A pool robot's lid turns on two of these, 60,000 a year. Take the hinge axis as datum.

Each bracket stands in a notch of the body that is 21 mm wide at its floor, 16 mm below the axis, and slightly wider above. The notch is open at both ends: into the body's well, 10 mm in front of the axis, and out through the body's skin behind. A 3.5 mm thread-forming screw comes up through the floor 1 mm ahead of the axis and stands 10 mm above it. With the lid shut, its tongue hangs 16.6 mm above the axis.

The lid's arm is 14.8 mm wide and rounded to 6.5 mm about the axis, with a 4.25 mm hole for a stainless pin, 4 × 20. Its underside is hollow, 10 mm wide. At 85 degrees open, its flat back stands upright 6.5 mm behind the axis. The lid must rest there, leaning back by its own weight. A shove on the open lid adds 2 N m for each bracket.

Chlorinated water, sun through the gap.

The bracket holds the pin and is the stop. The pin stands still in it, and the arm turns on the pin. I mould the bracket in acetal, which springs enough to grip the pin and lets the arm slide past its walls. It must be a black, UV-stabilised grade, since plain acetal turns brittle in the sun. Chlorine attacks it too, slowly at a pool's usual dose, so the robot must stay out of the water during shock dosing.

It is a small box, open at the top and front so that the arm can swing. The arm has at least 0.3 mm of play on each side. The rear wall, 3.65 mm thick, stands 6.5 mm behind the axis and meets the arm's flat back when the lid is open. It rises 15 mm above the axis, so the shove of 2 N m presses on its top with about 130 N. Spread between the side walls, that is roughly 15 MPa.

The pin's holes are 3.9 mm, so they grip the pin during assembly. Afterwards the walls of the notch shut it in, and it needs no head or clip.

The shove also tips the bracket about its rear edge, 11 mm behind the screw, and pulls on the screw with about 180 N. The 3.5 mm floor alone would give it little thread. A 7.4 mm boss takes its full 10 mm and fits inside the arm's hollow underside.

The part in FreeCAD (millimetres):

```python
"""Hinge bracket. The lid's weight leans the arm on its rear wall, past centre.

The hinge axis runs along x at y 335, z 221; y points to the rear and z up.
"""

import math
import FreeCAD as App
import Part
from FreeCAD import Vector

DRAFT = 0.8
LEAST = 0.55
PILOT = {2.9: 2.3, 3.5: 2.8, 4.2: 3.3}  # holes for thread-forming screws


def tan(angle):
    return math.tan(math.radians(angle))


HINGE_AT = (335, 221)
HINGE_FLOOR = 205
HINGE_HALF = 10.5
ARM_HALF = 7.4
ARM_HUB = 6.5
HINGE_PIN = 4
BRACKET_SCREW_Y = 334


def oblong(x0, x1, y0, y1, z, radius=0):
    """A closed rectangular wire at height z, its corners rounded if there is a radius."""
    if not radius:
        corners = [(x0, y0), (x1, y0), (x1, y1), (x0, y1), (x0, y0)]
        return Part.makePolygon([Vector(x, y, z) for x, y in corners])
    r = radius
    k = r * (1 - math.sqrt(0.5))  # from the sharp corner to the middle of the arc, in x and y
    sides = [
        (Vector(x0 + r, y0, z), Vector(x1 - r, y0, z)),
        (Vector(x1, y0 + r, z), Vector(x1, y1 - r, z)),
        (Vector(x1 - r, y1, z), Vector(x0 + r, y1, z)),
        (Vector(x0, y1 - r, z), Vector(x0, y0 + r, z)),
    ]
    middles = [
        Vector(x1 - k, y0 + k, z),
        Vector(x1 - k, y1 - k, z),
        Vector(x0 + k, y1 - k, z),
        Vector(x0 + k, y0 + k, z),
    ]
    edges = []
    for side, middle, after in zip(sides, middles, sides[1:] + sides[:1]):
        edges.append(Part.LineSegment(*side).toShape())
        edges.append(Part.Arc(side[1], middle, after[0]).toShape())
    return Part.Wire(edges)


def prism(x0, x1, y0, y1, z0, z1, draft=DRAFT, radius=0):
    """An outline at z0, drawn to z1 with its sides leaning in by the draft."""
    by = -abs(z1 - z0) * tan(draft)
    start = oblong(x0, x1, y0, y1, z0, radius)
    end = oblong(x0 - by, x1 + by, y0 - by, y1 + by, z1, radius and radius + by)
    return Part.makeLoft([start, end], True, True)


def peg(d, z0, z1, at=(0, 0), draft=DRAFT):
    """A round of diameter d at z0 that narrows toward z1 by the draft."""
    tip = d / 2 - abs(z1 - z0) * tan(draft)
    return Part.makeCone(d / 2, tip, z1 - z0, Vector(*at, z0))


def pilot(screw, mouth, end, at=(0, 0)):
    """The cored hole for a thread-forming screw."""
    return peg(PILOT[screw], mouth, end, at, LEAST)


BRACKET_BACK, BRACKET_TOP, BRACKET_WALL, BRACKET_BOSS = HINGE_AT[0] + ARM_HUB, 236, 3.5, HINGE_FLOOR + 11
BRACKET_BORE = HINGE_PIN - 0.1  # holds the pin until the walls of the body's notch shut it in


def bracket_room():
    back = BRACKET_BACK - (HINGE_AT[1] - HINGE_FLOOR - BRACKET_WALL) * tan(LEAST)
    return prism(-ARM_HALF - 0.25, ARM_HALF + 0.25, 318, back, HINGE_FLOOR + BRACKET_WALL, 250, -LEAST)


half = HINGE_HALF - 0.15
bracket = prism(-half, half, 326.5, BRACKET_BACK + BRACKET_WALL, HINGE_FLOOR, BRACKET_TOP, -LEAST, 1)
bracket = bracket.cut(bracket_room())
bracket = bracket.fuse(peg(7.4, HINGE_FLOOR + 1, BRACKET_BOSS, (0, BRACKET_SCREW_Y), DRAFT)).removeSplitter()
bore = Part.makeCylinder(BRACKET_BORE / 2, 24, Vector(-12, *HINGE_AT), Vector(1, 0, 0))
bracket = bracket.cut(bore)
bracket = bracket.cut(pilot(3.5, HINGE_FLOOR, BRACKET_BOSS + 1, (0, BRACKET_SCREW_Y)))

result = bracket.removeSplitter()
Part.show(result)
```
